This housing joins a robot's lower arm to its forearm and carries four motors. Datum: the elbow axis J3, x forward, y left, z up, forearm level.

- J3's reducer bolts on at y 60: spigot 248 mm, 16 M12 on 186 mm. Peak torque is 11,500 N m.
- J3's motor base sits at y 98: pilot 130 mm, four M8 on 206 mm.
- The forearm's axis is at y 0, z 300. It bolts on at x 316: pilot 150 mm, 16 M10 on 212 mm.
- A mount for three wrist motors closes the gear room at x 200. Pinions of 92 mm stand 110 mm from the forearm's axis, at 30, 120 and 212 degrees from left over the top; 136 mm wheels turn on the axis. The pinion at 212 degrees ends in a 62 mm bearing at x 268 to 280.
- Travel is −86 to +90 degrees, with stops on the lower arm.
- A plate with the user's sockets closes the wall's pocket at y 222, on four M6. A cable guard sits at z 182, on two M8.

Gears run in grease; outside it is wet. 1,500 a year.

Machining from six sides and on one slant, a gear room and a heavy joint flange in one piece call for a casting, and at this volume a pattern pays. Ductile iron takes the stop blows and holds threads well.

The shape is a wall beside the elbow that runs into a tapering gear case round the forearm's axis. The wall is flat at y 52 and swells outward. Its main pocket leaves 16 mm at the back.

The 16 M12 screws hold J3 by friction. At about 70 kN each and a friction of 0.15 they carry 16 × 70 × 0.15 × 0.093 = 15.6 kN m, above the 11.5 peak.

The gear room opens rearward, so the pinions enter from behind with their motors. Its floors are stepped: x 240 for two pinions, 267 for the one with its own bearing, and 278 for the wheels, where a cored grease room widens to 190 mm. 

Stop lugs for both ends of travel are cast on. Machined faces carry 3 mm of stock, but the seat for J3's reducer is cut 8 mm deep into the flat wall.

CAD program (build123d, mm):

```python
"""Elbow housing."""

import math
from collections import namedtuple
from functools import cache
from build123d import *

X, Y, Z = Vector(1, 0, 0), Vector(0, 1, 0), Vector(0, 0, 1)


def polar(radius, angle, centre=(0, 0)):
    return centre[0] + radius * math.cos(math.radians(angle)), centre[1] + radius * math.sin(math.radians(angle))


def bolt_circle(d, angles, centre=(0, 0), first=0):
    """Spots on a circle of diameter d: at the angles listed, or so many evenly spaced."""
    angles = [360 * k / angles for k in range(angles)] if isinstance(angles, int) else angles
    return [polar(d / 2, first + angle, centre) for angle in angles]


def grid(across, along):
    return [(a, b) for a in across for b in along]


def about(spots, centre):
    return [(centre[0] + a, centre[1] + b, *rest) for a, b, *rest in spots]


def swung(corners, angle, centre=(0, 0)):
    """An outline turned about its origin, which is then set on the centre."""
    return [(*polar(b, angle + 90, polar(a, angle, centre)), *rest) for a, b, *rest in corners]


def oblong(a0, a1, b0, b1, *radius):
    return [(a0, b0, *radius), (a1, b0, *radius), (a1, b1, *radius), (a0, b1, *radius)]


LOWER_ARM = 1150
ELBOW_OFFSET = 300
ARM_LINE = (0, ELBOW_OFFSET)  # the forearm's axis, in y and z of the elbow
RANGE = {"J1": (-180, 180), "J2": (-60, 76), "J3": (-86, 90), "J4": (-360, 360), "J5": (-130, 130), "J6": (-360, 360)}
STOCK = 3  # left on a casting's machined faces
DRAFT = 1.5
LEAD = 0.8  # lead-in chamfer of seats and spigots
PILOT_PLAY = 0.12  # added to the bores for the three main reducers, which are milled, as their bought spigots can't give it
PITCH = {3: 0.5, 4: 0.7, 5: 0.8, 6: 1, 8: 1.25, 10: 1.5, 12: 1.75, 16: 2, 20: 2.5}
CLEARANCE = {3: 3.4, 4: 4.5, 5: 5.5, 6: 6.6, 8: 9, 10: 11, 12: 13.5, 16: 17.5, 20: 22}
HEAD = {3: 5.5, 4: 7, 5: 8.5, 6: 10, 8: 13, 10: 16, 12: 18, 16: 24, 20: 30}  # ISO 4762
DRILL_POINT, JIG_DRILL_POINT = 140, 118
Reducer = namedtuple("Reducer", "ratio length face face_thick core bore race body pilot flange front back case_screw case_spots screw spots ring grams dowels collar", defaults=((), 30))
J3_REDUCER = Reducer(192, 95, 248, 24, 215, 60, 13, 254, 255, 295, 42, 64, 12, bolt_circle(274, 16), 12, bolt_circle(186, 16, first=11.25), 152, (6500, 26000, 900, 70, 1100))
BALL_BEARINGS = {"6903": (17, 30, 7), "6003": (17, 35, 10), "6805": (25, 37, 7), "6906": (30, 47, 9), "6908": (40, 62, 12), "6010": (50, 80, 16), "6013": (65, 100, 18)}
RECESS_D = 300
ARM_PARTING = -25
HEAD_D = 338
J3_FACE = 60
J3_PAD_AT, J3_PAD_X, STOP_PAD = (-18, 921), 137, (40, 10)
J3_LAND_ANGLE, J3_OVERRUN = 228, 3  # J3's upper stop: the elbow's lug meets a land behind the zero mark so far past the range
WEB_BACK, WEB_EDGE, WEB_CROWN = 52, 14, (215, 150, 220, 720, 1000)
WEB_RIM = [(90, 245), (15, 200), *bolt_circle(338, (108, 130, 152, 175, 200, 225, 250, 275, 300, 322)),
           (180, -50), (228, 5), (272, 65), (302, 135), (309, 210), (285, 275), (225, 298), (158, 282)]
WEB_NOTCH = [(-100, 170), (40, 170, 100), (125, 186, 60), (172, 310), (-100, 310)]
CASE_REAR, CASE_FRONT = 200, 316
CASE_ROWS = {  # x: the gear case's radius about the forearm's axis, every 30 degrees from the left over the top
    204: (184, 196, 160, 157, 192, 160, 158, 186, 144, 125, 150, 180),
    229: (184, 194, 160, 155, 181, 157, 158, 184, 146, 126, 150, 180),
    254: (178, 180, 153, 145, 156, 144, 154, 178, 146, 126, 148, 176),
    279: (162, 155, 139, 133, 135, 131, 143, 164, 139, 124, 142, 164),
    304: (116, 116, 116, 116, 116, 116, 116, 116, 116, 116, 116, 116)}
WEB_ROOM = [(180, 10, 10), (250, 70, 30), (284, 140, 30), (284, 196, 15), (215, 196, 15), (135, 135, 10), (168, 70, 40)]
UPPER_WEB_ROOM, GREASE_ROOM = oblong(216, 270, 170, 282, 16), [(0, 229), (190, 229, 8), (190, 278, 14), (0, 278)]
USER_PLATE = [(180, 45, 34), (268, 55, 34), (282, 268, 48), (176, 272, 40), (128, 170, 18), (180, 130, 30)]
USER_OPENING = [(196, 72, 14), (244, 76, 14), (256, 232, 24), (190, 232, 20), (166, 178, 10), (200, 140, 20)]
USER_PLATE_Y, USER_PLATE_SPOTS = 222, [(222, 61), (265, 150), (222, 254), (150, 176)]
J3_FLOOR = 98
DISC_PORT_ANGLE, DISC_PORT_Y = 202.5, 73
J3_BASE_D, J3_BASE_PILOT, J3_BASE_CIRCLE = 228, 130, 206
J3_BASE_SPOTS = bolt_circle(J3_BASE_CIRCLE, 4, first=45)
TOP_RIB_X, TOP_RIB_Y, TOP_RIB_Z = (246, 290), (-32, 32), 488
SIDE_RIB_X, SIDE_RIB_FOOT, SIDE_RIB_STEPS = (224, 268), 284, {212: (294, 312), 200: (334, 352)}  # the face of each step, and its holes
WEB_PAD_X, WEB_PAD_Z, WEB_PAD_Y = 178, (-22, 29), 216
USER_WAY = oblong(120, 168, 100, 144, 18)
ELBOW_MARK, ELBOW_MARK_HOLE = [(-116, -104), (-124, -178, 8), (-69, -192, 6), (-54, -150)], (-108, -163)  # zero mark, with the hole for the shipping strap
J3_STOP = RANGE["J3"][0] - 1  # here an anvil under the gear case meets the lower arm's pad
ANVIL = swung([(*corner, 4) for corner in about(oblong(0, 52, -15, 15), (J3_PAD_X + STOP_PAD[1], J3_PAD_AT[1] - LOWER_ARM))], -J3_STOP)
GUARD_PAD_Z, GUARD_SPOTS = 182, grid((-138, -108), [76])
J3_LUG_Y = (WEB_BACK + 8, 22)  # the guard pad reaches over the lower arm's head as the lug of the upper stop
J3_LUG_LEAD = (J3_LUG_Y[0] - ARM_PARTING) * math.tan(math.radians(DRAFT))  # the land's draft at the lug's root; the two drafted faces lie flat on each other
J3_LUG = swung(about([(178, 0, 3), (229, 0, 3), (229, -16, 5), (178, -67, 5)], (0, J3_LUG_LEAD)), J3_LAND_ANGLE - RANGE["J3"][1] - J3_OVERRUN)
WRIST_MODULE = 2
WRIST_PINION_TEETH = 44
WRIST_WHEEL_TEETH = 66
WRIST_MOTOR_ANGLE = {"J4": 212, "J5": 30, "J6": 120}
WRIST_MOTOR_AT = {j: polar((WRIST_PINION_TEETH + WRIST_WHEEL_TEETH) * WRIST_MODULE / 2, a, ARM_LINE) for j, a in WRIST_MOTOR_ANGLE.items()}
GEAR_ROOM_FLOORS = (267, 240, 240, 270)
J4_BEARING_X = 268  # the long J4 pinion has a bearing ahead of its teeth
MOUNT = [(186, 402, 26), (52, 450, 80), (-108, 486, 28), (-164, 310, 80), (-164, 172, 24), (-20, 172, 30), (148, 268, 26)]
MOUNT_SPOTS = [polar(r, a, ARM_LINE) for r, a in ((128, 76), (132, 164), (92, 268), (88, 305), (106, 345), (172, 20), (172, 113), (155, 190))]
MOUNT_DOWEL_SPOTS = [polar(100, 76, ARM_LINE), polar(88, 287, ARM_LINE)]
FOREARM_PILOT = 150
FOREARM_SPOTS = bolt_circle(212, 16, ARM_LINE, 11.25)
MARK_PITCH = 14
Seat = namedtuple("Seat", "name way level d high at boss fit", defaults=((0, 0), 0, False))  # a round face, bore or spigot (boss)
Flat = namedtuple("Flat", "name way level at size high corner angle", defaults=(8, 0))
Holes = namedtuple("Holes", "name way level spots d depth thread tap_depth pitch sink_d sink ream point", defaults=(0, 0, 0, 0, 0, False, DRILL_POINT))


def tapped(name, way, level, spots, m, deep, through=False, pitch=None, sink_d=0, sink=0):
    pitch = pitch or PITCH[m]
    return Holes(name, way, level, spots, round(m - pitch + 0.01, 1), deep + (4 if through else 3) * pitch, m, deep + 2.2 * pitch * through, pitch, sink_d, sink)


def cleared(name, way, level, spots, m, thick, sink=0, sink_d=None):
    """Clearance holes; the heads bear at the level, in counterbores that are sink deep."""
    return Holes(name, way, level, spots, CLEARANCE[m], thick + 1, sink_d=(sink_d or HEAD[m] + 1.5) if sink else 0, sink=sink)


def grease_ports(way, level, spots, deep, sink=6):
    return tapped("grease ports", way, level, spots, 10, 11, pitch=1, sink_d=16, sink=sink)._replace(depth=deep)


def in_jig(holes):
    return holes._replace(point=JIG_DRILL_POINT)


def mark_holes(way, level, at, turn=0):
    """For a plate that carries an axis's zero mark."""
    return in_jig(tapped("mark plate", way, level, bolt_circle(MARK_PITCH, 2, at, turn), 4, 9))


def point(way, level, spot=(0, 0)):
    a, b = spot
    return Vector(level, a, b) if way.X else Vector(a, level, b) if way.Y else Vector(a, b, level)


def place(way, level, spot=(0, 0), turn=0):
    """A location whose z is the way; its x is turned from the first toward the second of the other two axes."""
    return Plane(point(way, level, spot), x_dir=point(way, 0, polar(1, turn)), z_dir=way).location


def across(way, level):
    """A sketch plane whose two coordinates are those of the spots."""
    return Plane.YZ.offset(level) if way.X else Plane.XZ.offset(-level) if way.Y else Plane.XY.offset(level)


def outline(corners, plane=Plane.XY):
    """A face through corners (a, b) or (a, b, radius)."""
    turning = sum(p[0] * q[1] - p[1] * q[0] for p, q in zip(corners, [*corners[1:], corners[0]]))
    with BuildSketch(plane) as sketch:
        Polygon(*[c[:2] for c in (corners if turning > 0 else corners[::-1])], align=None)
        for a, b, radius in (c for c in corners if len(c) == 3):
            fillet(sketch.vertices().sort_by_distance((a, b, 0))[0], radius)
    return sketch.sketch


def prism(corners, way, start, end, taper=0, mode=Mode.ADD):
    """Extrudes an outline from one level to another."""
    extrude(outline(corners, across(way, start)), amount=abs(end - start), dir=point(way, 1 if end > start else -1), taper=taper, mode=mode)


def spun(profile, way=Z, at=(0, 0), mode=Mode.ADD):
    """Revolves a profile of (diameter, level) or (diameter, level, radius) about the axis through a spot."""
    axis, radial = point(way, 1), point(way, 0, (0, -1))
    plane = Plane(point(way, 0, at), x_dir=radial, z_dir=radial.cross(axis))
    revolve(outline([(d / 2, *rest) for d, *rest in profile], plane), Axis(plane.origin, axis), mode=mode)


def rod(d, start, end, way=Z, at=(0, 0), mode=Mode.ADD):
    spun(oblong(0, d, start, end), way, at, mode)


def closed_curve(points):
    """A smooth loop through points, in two halves."""
    count = len(points)
    return Wire([Edge.make_spline([points[k % count] for k in range(start, end + 1)], [(points[(k + 1) % count] - points[k - 1]) / 2 for k in (start, end)], parameters=list(range(start, end + 1)), scale=False)
                 for start, end in ((0, count // 2), (count // 2, count))])


def pillow(way, back, rim, crown, edge):
    """A cast wall that is flat at the back and swells from its rounded rim (anticlockwise) to its crown (a, b, level, and its radius along a and b)."""
    inward = [Vector(p[1] - q[1], q[0] - p[0]).normalized() for p, q in zip([rim[-1], *rim], [*rim[1:], rim[0]])]

    def section(rise, angle, s):
        points = []
        for (a, b), normal in zip(rim, inward):
            level = crown[2] - (a - crown[0]) ** 2 / crown[3] / 2 - (b - crown[1]) ** 2 / crown[4] / 2
            out, up = polar(edge, angle)
            inset = rise * (level - edge - back) * math.tan(math.radians(DRAFT)) + edge - out
            height = crown[2] - (crown[2] - level) * (s * s - 0.01) - edge + up
            points.append(point(way, back + (height - back) * rise, [c + (p + n * inset - c) * s for c, p, n in zip(crown, (a, b), normal)]))
        return closed_curve(points)

    side = [section(rise, 0, 1) for rise in (0, 1)]
    rounding = [section(1, angle, 1) for angle in (0, 27, 54, 81)]
    top = [section(1, 81, s) for s in (1, 0.7, 0.4, 0.1)]
    return Solid(Shell([Face(side[0]), *[face for band in (side, rounding, top) for face in Shell.make_loft(band).faces()], Face(top[-1])])).fix()


def cutter(cut):
    """What one machined feature takes away, about z."""
    with BuildPart() as swept:
        if isinstance(cut, Flat):
            prism(oblong(-cut.size[0] / 2, cut.size[0] / 2, -cut.size[1] / 2, cut.size[1] / 2, cut.corner), Z, 0, cut.high)
        elif isinstance(cut, Seat):
            inner = [(cut.boss - 2 * LEAD, cut.high), (cut.boss, cut.high - LEAD)] if cut.fit and cut.boss else [(cut.boss, cut.high)]
            outer = [(cut.d, cut.high - LEAD), (cut.d + 2 * LEAD, cut.high)] if cut.fit and not cut.boss else [(cut.d, cut.high)]
            spun([(cut.boss, 0), (cut.d, 0), *outer, *inner])
        else:
            tip = cut.d / 2 / math.tan(math.radians(cut.point / 2)) * (cut.d <= 25)
            mouth = [(cut.d, -cut.tap_depth), (cut.thread, -cut.tap_depth), (cut.thread, 0)] if cut.thread else [(cut.d, 0)]
            sink = [(cut.sink_d, 0), (cut.sink_d, cut.sink)] if cut.sink else []
            spun([(0, -cut.depth - tip), (cut.d, -cut.depth), *mouth, *sink, (0, cut.sink)])
    return swept.part


def machine(cuts, frame=Location()):
    """Takes machined features out of the piece that is being built; slanted ones have a frame of their own."""
    for kind in ((Seat, Flat), Holes):
        tools = [tool.moved(frame * place(cut.way, cut.level, spot, getattr(cut, "angle", 0))) for cut in cuts if isinstance(cut, kind) for tool in [cutter(cut)] for spot in (cut.spots if kind is Holes else [cut.at])]
        if tools:
            add(tools, mode=Mode.SUBTRACT)


MOUNT_SLOPE = 30  # of the mount's lower left edge


def cut_gear_room(mouth, floors):
    """Drafted pockets for the three pinions and for the wheels, each to its own floor."""
    for at, teeth, floor in zip([*WRIST_MOTOR_AT.values(), ARM_LINE], [WRIST_PINION_TEETH] * 3 + [WRIST_WHEEL_TEETH], floors):
        d = WRIST_MODULE * (teeth + 2) + 8
        spun([(0, mouth), (d + 2 * abs(floor - mouth) * math.tan(math.radians(DRAFT)), mouth), (d, floor), (0, floor)], X, at, Mode.SUBTRACT)


def case_section(x, radii):
    return Face(closed_curve([point(X, x, polar(r, 30 * k, ARM_LINE)) for k, r in enumerate(radii)]))


@cache
def elbow_housing_casting():
    edge = polar(124, MOUNT_SLOPE - 90, ARM_LINE)
    with BuildPart() as casting:
        add(pillow(Y, WEB_BACK, WEB_RIM, WEB_CROWN, WEB_EDGE))
        prism(WEB_NOTCH, Y, 0, 240, mode=Mode.SUBTRACT)
        prism([(-200, 112), (112, 112, 30), (150, 240), (-200, 240)], Z, 96, 250, mode=Mode.SUBTRACT)  # the rim is low where the cables pass
        prism([polar(-60, MOUNT_SLOPE, edge), polar(260, MOUNT_SLOPE, edge), (0, 400)], X, 0, CASE_REAR + STOCK + 1, mode=Mode.SUBTRACT)  # room for the wrist motors
        loft([case_section(*row) for row in CASE_ROWS.items()])
        prism(MOUNT, X, CASE_REAR - STOCK, CASE_REAR + 12)
        spun([(0, 280), (246, 280), (240, CASE_FRONT + STOCK), (0, CASE_FRONT + STOCK)], X, ARM_LINE)
        prism(USER_PLATE, Y, 172, USER_PLATE_Y + STOCK)
        for x in TOP_RIB_X:
            prism(oblong(x - 11, x + 11, TOP_RIB_Y[0] - 16, TOP_RIB_Y[1] + 16, 9), Z, 395, TOP_RIB_Z + STOCK)
        for x, (y, (_, high)) in grid(SIDE_RIB_X, SIDE_RIB_STEPS.items()):
            prism(oblong(x - 11, x + 11, SIDE_RIB_FOOT, high + 10, 9), Y, 130, y + STOCK)
        prism([(-155, 50), (-155, GUARD_PAD_Z + STOCK, 5), (-90, GUARD_PAD_Z + STOCK, 5), (-60, 140)], Y, WEB_BACK + 4, 96)
        prism(J3_LUG, Y, *J3_LUG_Y, taper=DRAFT)
        prism(ELBOW_MARK, Y, WEB_BACK, WEB_BACK + 14, taper=3)
        prism(oblong(WEB_PAD_X - 13, WEB_PAD_X + 13, WEB_PAD_Z[0] - 13, WEB_PAD_Z[1] + 13, 12), Y, 182, WEB_PAD_Y)
        prism(ANVIL, Y, J3_PAD_AT[0] - 20, WEB_BACK + 8)
        spun([(0, J3_FLOOR + STOCK), (RECESS_D - 4, J3_FLOOR + STOCK, 5), (RECESS_D + 4, 240), (0, 240)], Y, mode=Mode.SUBTRACT)
        spun([(0, WEB_BACK), (J3_BASE_PILOT - 12, WEB_BACK), (J3_BASE_PILOT - 8, 110), (0, 110)], Y, mode=Mode.SUBTRACT)
        cut_gear_room(CASE_REAR - STOCK, GEAR_ROOM_FLOORS)
        rod(FOREARM_PILOT - 8, GEAR_ROOM_FLOORS[3] - 5, CASE_FRONT + 5, X, ARM_LINE, Mode.SUBTRACT)
        spun(GREASE_ROOM, X, ARM_LINE, Mode.SUBTRACT)
        spun(oblong(54, 76, J4_BEARING_X - 1, J4_BEARING_X + 16), X, WRIST_MOTOR_AT["J4"])
        rod(54, J4_BEARING_X - 2, J4_BEARING_X + 15, X, WRIST_MOTOR_AT["J4"], Mode.SUBTRACT)
        prism(swung(oblong(40, 85, -7, 7, 4), DISC_PORT_ANGLE), Y, J3_FLOOR + STOCK, DISC_PORT_Y - 7, taper=2, mode=Mode.SUBTRACT)  # grease pocket
        prism(WEB_ROOM, Y, WEB_BACK + 16, 180, mode=Mode.SUBTRACT)
        prism(UPPER_WEB_ROOM, Y, 116, 156, mode=Mode.SUBTRACT)
        prism(USER_OPENING, Y, 140, USER_PLATE_Y + 5, mode=Mode.SUBTRACT)
        prism(USER_WAY, X, 60, 190, mode=Mode.SUBTRACT)
    return casting.part


ELBOW_SCREWS = cleared("carrier screws", Y, J3_FLOOR - 13, J3_REDUCER.spots, 12, 27, 13)
ELBOW_PORTS = [grease_ports(Z, 428, [(227, 95)], 28, 16), grease_ports(-Z, 179, [(235, -93)], 18, 12)]
DISC_PORT, DISC_PORT_FRAME = in_jig(grease_ports(X, HEAD_D / 2, [(DISC_PORT_Y, 0)], 88, 0)), Rot(0, -DISC_PORT_ANGLE, 0)
ELBOW_MARK_HOLES = mark_holes(Y, WEB_BACK + 14, (-82, -172), 90)
ELBOW_HOUSING_CUTS = [
    Seat("J3 carrier seat", -Y, J3_FACE, J3_REDUCER.face + PILOT_PLAY, J3_FACE - WEB_BACK, fit=True),
    cleared("shipping strap", -Y, WEB_BACK, [ELBOW_MARK_HOLE], 10, 14),
    Seat("motor base face", Y, J3_FLOOR, J3_BASE_D + 8, 4),
    Seat("motor base pilot", Y, J3_FLOOR - 8, J3_BASE_PILOT, 8, fit=True),
    Flat("user plate face", Y, USER_PLATE_Y, (205, 160), (180, 245), 4),
    *[Flat("side ribs", Y, y, (sum(SIDE_RIB_X) / 2, low + 18), (90, 60), 12) for y, (low, _) in SIDE_RIB_STEPS.items()],
    ELBOW_SCREWS,
    tapped("motor base screws", Y, J3_FLOOR, J3_BASE_SPOTS, 8, 16),
    tapped("user plate screws", Y, USER_PLATE_Y, USER_PLATE_SPOTS, 6, 11),
    *[tapped("side ribs", Y, y, grid(SIDE_RIB_X, levels), 8, 14) for y, levels in SIDE_RIB_STEPS.items()],
    tapped("web pad", Y, WEB_PAD_Y, grid([WEB_PAD_X], WEB_PAD_Z), 8, 14),
    Seat("forearm face", X, CASE_FRONT, 250, 4, ARM_LINE),
    Seat("forearm pilot", X, CASE_FRONT - 9, FOREARM_PILOT, 9, ARM_LINE, fit=True),
    tapped("forearm screws", X, CASE_FRONT, FOREARM_SPOTS, 10, 20),
    Flat("mount face", -X, CASE_REAR, polar(55, MOUNT_SLOPE + 90, ARM_LINE), (450, 326), 4, angle=MOUNT_SLOPE),
    Seat("pinion bearing seat", -X, J4_BEARING_X + 13, BALL_BEARINGS["6908"][1], 14, WRIST_MOTOR_AT["J4"], fit=True),
    tapped("mount screws", -X, CASE_REAR, MOUNT_SPOTS, 8, 17),
    Holes("mount dowels", -X, CASE_REAR, MOUNT_DOWEL_SPOTS, 8, 12, ream=True),
    Flat("top ribs", Z, TOP_RIB_Z, (sum(TOP_RIB_X) / 2, 0), (84, 112), 4),
    tapped("top ribs", Z, TOP_RIB_Z, grid(TOP_RIB_X, TOP_RIB_Y), 8, 14),
    Flat("guard pad", Z, GUARD_PAD_Z, (-122, 76), (84, 56), 4),
    tapped("guard screws", Z, GUARD_PAD_Z, GUARD_SPOTS, 8, 16),
    *ELBOW_PORTS,
]

casting = elbow_housing_casting()
with BuildPart() as housing:
    add(casting)
    machine([*ELBOW_HOUSING_CUTS, ELBOW_MARK_HOLES])
    machine([DISC_PORT], DISC_PORT_FRAME)

result = housing.part
```
